- Holds a robot's main harness where it comes up out of the hollow waist and turns off sideways.
- Datum: waist axis, at the height of two M6 threads; x forward, y left, z up; mm.
- Threads at x 84 and x 114, in a machined iron face at y −42 that looks toward −y.
- Harness: 20 across where it is clipped. It rises on the axis, bends through a quarter circle and must be held at (0, −84, 20), running along y.
- A rubber-lined clip holds it. Its M6 screw sits 18.2 below the harness's centre, and its foot, 12.8 behind that centre, needs a flat 15 wide that faces +x.
- The folded-back arm passes 35 above the threads.
- Pull: 50 N any way, as the waist twists the harness to and fro.
- Oil mist, dust. 1,000 a year.

The fixing face looks sideways and the clip's face must look forward, so the bracket is a level shelf with two upturned flanges. It is one laser-cut S235 blank, bent twice and zinc plated.

The sheet is 6 mm thick, so that the clip's M6 screw gets a full diameter of thread without a loose nut behind the ear. That is also ample for strength: 50 N on the 24 mm wide arm, acting 74 mm from where it widens, gives about 26 MPa.

The ear is 24 mm wide for the 15 mm clip. It ends at z 26, under the folded arm. The other flange is 70 mm long and takes the two fixing screws, 30 mm apart, in 6.6 mm holes. The shelf lies 32 mm below the threads.

The model, in build123d:

```python
"""Waist cable bracket. Its z counts from the underside of the robot's base, 342 below the brief's datum; x and y are the brief's."""

import math
from collections import namedtuple
from build123d import *

WAYS = {"+X": Vector(1, 0, 0), "-X": Vector(-1, 0, 0), "+Y": Vector(0, 1, 0), "-Y": Vector(0, -1, 0), "+Z": Vector(0, 0, 1), "-Z": Vector(0, 0, -1)}
PITCH = {3: 0.5, 4: 0.7, 5: 0.8, 6: 1, 8: 1.25, 10: 1.5, 16: 2}  # ISO 261 coarse threads
CLEAR = {3: 3.4, 4: 4.5, 5: 5.5, 6: 6.6, 8: 9, 10: 11, 16: 18}  # clearance holes, to ISO 273 up to M10
Flat = namedtuple("Flat", "up at w h stock r", defaults=[25])  # a milled face or pocket; at is the middle of its floor
Seat = namedtuple("Seat", "up at d stock cored fit lead", defaults=[0, False, 0])  # a round recess; at is the middle of its floor, lead the depth of its lead-in
Spots = namedtuple("Spots", "up points d stock")  # spot faces and counterbores; the points lie on their floors
Holes = namedtuple("Holes", "up points d depth through reamed", defaults=[True, False])  # the points lie in their mouths
Taps = namedtuple("Taps", "up points d depth through fine", defaults=[False, 0])
Sheet = namedtuple("Sheet", "plane t corners holes windows bends", defaults=[(), (), ()])  # in the flat; a flange lies left of its bend


def facing(at, up):
    """The plane through at that looks along up."""
    return Plane(origin=at, x_dir=(0, 1, 0) if "X" in up else (1, 0, 0), z_dir=WAYS[up])


def oblong(x0, x1, y0, y1, r):
    """The corners of a rounded rectangle."""
    return [(x0, y0, r), (x1, y0, r), (x1, y1, r), (x0, y1, r)]


def bend_rule(t):
    """Inner radius, k factor and length in the flat of a square bend."""
    r, k = (t, 0.38) if t < 6 else (t + 2, 0.43)
    return r, k, math.pi / 2 * (r + k * t)


def deduction(t):
    r, _, allowance = bend_rule(t)
    return 2 * (r + t) - allowance


LEAD_SLOPE = math.tan(math.radians(30))  # lead-ins for spigots, bearings, seals and O-rings
TRUNK_CLIP = 20
CLIP_WALL = 2.8
CLIP_EAR = 8.2
SHOULDER_SEAT = -42
GUIDE_Z, GUIDE_T = 310, 6  # the shelf's underside, and the sheet's thickness
WAIST_GUIDE_TAPS = Taps("-Y", [(x, SHOULDER_SEAT, GUIDE_Z + 32) for x in (84, 114)], 6, 12)
WAIST_CLIP = (-TRUNK_CLIP / 2 - CLIP_WALL, -84, 362)  # the harness rises on the axis and reaches it in one free quarter circle
WAIST_CLIP_TAP = Taps("+X", [(*WAIST_CLIP[:2], WAIST_CLIP[2] - TRUNK_CLIP / 2 - CLIP_EAR)], 6, GUIDE_T, True)
GUIDE_EDGE, EAR_EDGE = SHOULDER_SEAT - deduction(GUIDE_T), WAIST_CLIP[0] - GUIDE_T + deduction(GUIDE_T)
EAR_IN, EAR_OUT = WAIST_CLIP[1] + 12, WAIST_CLIP[1] - 12
WAIST_GUIDE = Sheet(Plane.XY.offset(GUIDE_Z), GUIDE_T,
                    [(125, GUIDE_EDGE + 44, 6), (55, GUIDE_EDGE + 44, 6), (55, EAR_IN, 10), (EAR_EDGE - 58, EAR_IN, 6), (EAR_EDGE - 58, EAR_OUT, 6), (70, EAR_OUT, 20), (125, -70, 10)],
                    [(x, GUIDE_EDGE + z - GUIDE_Z, CLEAR[6]) for x, _, z in WAIST_GUIDE_TAPS.points],
                    bends=[[(x, GUIDE_EDGE + deduction(GUIDE_T) / 2) for x in (55, 125)], [(EAR_EDGE - deduction(GUIDE_T) / 2, y) for y in (EAR_OUT, EAR_IN)]])


def arcs(corners):
    """Each corner (x, y, radius) of an outline as start, middle, end and centre of its arc, and the sense of its turn."""
    out = []
    for before, (x, y, r), after in zip(corners[-1:] + corners[:-1], corners, corners[1:] + corners[:1]):
        p = Vector(x, y)
        a, b = (Vector(*before[:2]) - p).normalized(), (Vector(*after[:2]) - p).normalized()
        if not r:
            out.append((p, p, p, p, 0))
            continue
        half, inward = math.acos(a.dot(b)) / 2, (a + b).normalized()
        centre = p + inward * (r / math.sin(half))
        out.append((p + a * (r / math.tan(half)), centre - inward * r, p + b * (r / math.tan(half)), centre, 1 if b.cross(a).Z > 0 else -1))
    return out


def outline(corners, plane=Plane.XY):
    """A sketch of straight lines with rounded corners."""
    clockwise = sum(a[0] * b[1] - a[1] * b[0] for a, b in zip(corners, corners[1:] + corners[:1])) < 0
    rounds, edges = arcs(corners[::-1] if clockwise else corners), []
    for (start, middle, end, _, turn), following in zip(rounds, rounds[1:] + rounds[:1]):
        if turn:
            edges.append(Edge.make_three_point_arc(start, middle, end))
        if (following[0] - end).length > 1e-5:
            edges.append(Edge.make_line(end, following[0]))
    return plane * Face(Wire(edges))


def prism(corners, plane, height):
    return Solid.extrude(outline(corners, plane), plane.z_dir * height)


def rod(d, z0, z1, plane=Plane.XY):
    return Solid.make_cylinder(d / 2, z1 - z0, plane.offset(z0))


def turned(profile, plane=Plane.XY):
    """A profile of (radius, z) or (radius, z, fillet), revolved about the plane's normal."""
    corners = [(*p, 0)[:3] for p in profile]
    return Solid.revolve(outline(corners, Plane(plane.origin, plane.x_dir, -plane.y_dir)), 360, Axis(plane.origin, plane.z_dir))


def tap_drill(taps):
    """Diameter and depth of the hole under a thread."""
    pitch = taps.fine or PITCH[taps.d]
    return round(taps.d - pitch + 0.01, 1), taps.depth + 2 * pitch


def cutters(cut):
    """What a machined feature takes away."""
    if isinstance(cut, Flat):
        return [prism(oblong(-cut.w / 2, cut.w / 2, -cut.h / 2, cut.h / 2, cut.r), facing(cut.at, cut.up), cut.stock)]
    r = cut.d / 2
    if isinstance(cut, Seat):
        mouth = [(r, cut.stock - cut.lead), (r + cut.lead * LEAD_SLOPE, cut.stock)] if cut.lead else [(r, cut.stock)]
        return [turned([(0, 0), (r, 0), *mouth, (0, cut.stock)], facing(cut.at, cut.up))]
    if isinstance(cut, Spots):
        return [rod(cut.d, 0, cut.stock, facing(p, cut.up)) for p in cut.points]
    if cut.through:
        return [rod(cut.d, -cut.depth, 0, facing(p, cut.up)) for p in cut.points]
    if isinstance(cut, Holes) and not cut.reamed:
        return [turned([(0, 0), (r, 0), (r, -cut.depth), (0, -cut.depth - 0.18 * cut.d)], facing(p, cut.up)) for p in cut.points]
    core, deep = tap_drill(cut) if isinstance(cut, Taps) else (cut.d - 0.2, cut.depth + 1)
    profile = [(0, 0), (r, 0), (r, -cut.depth), (core / 2, -cut.depth), (core / 2, -deep), (0, -deep - 0.18 * core)]
    return [turned(profile, facing(p, cut.up)) for p in cut.points]


def folded(sheet):
    """A sheet metal piece: its flat, cut through at each bend, with the flanges turned up square."""
    r, _, allowance = bend_rule(sheet.t)
    flat = outline(sheet.corners)
    for hole in [Face(Wire.make_circle(d / 2, Plane((x, y, 0)))) for x, y, d in sheet.holes] + [outline(w) for w in sheet.windows]:
        flat -= hole
    parts, zones = [], []
    for a, b in sheet.bends:
        along = Vector(b) - Vector(a)
        zone = Plane(a, along, (0, 0, 1))
        flat -= outline(oblong(-0.01, along.length + 0.01, -allowance / 2, allowance / 2, 0), zone)
        zones.append((zone, along.length))
    faces = list(flat.faces())
    for zone, length in zones:
        hinge = Axis(zone.from_local_coords((0, -allowance / 2, r + sheet.t)), zone.x_dir)
        flange = min(faces, key=lambda f: f.distance_to(zone.from_local_coords((length / 2, allowance / 2 + 0.1))))
        faces.remove(flange)
        parts.append(Solid.extrude(flange, (0, 0, sheet.t)).translate(-zone.y_dir * allowance).rotate(hinge, 90))
        root = Plane(zone.from_local_coords((0, -allowance / 2)), zone.x_dir, -zone.y_dir)
        parts.append(Solid.revolve(outline(oblong(0, length, 0, sheet.t, 0), root), 90, hinge))
    return [part.transform_shape(sheet.plane.reverse_transform) for part in [Solid.extrude(faces[0], (0, 0, sheet.t))] + parts]


def sheet_piece(sheet, *tapped):
    with BuildPart() as piece:
        add(folded(sheet))
        for taps in tapped:
            add(cutters(taps), mode=Mode.SUBTRACT)
    return piece.part


result = sheet_piece(WAIST_GUIDE, WAIST_CLIP_TAP)
```
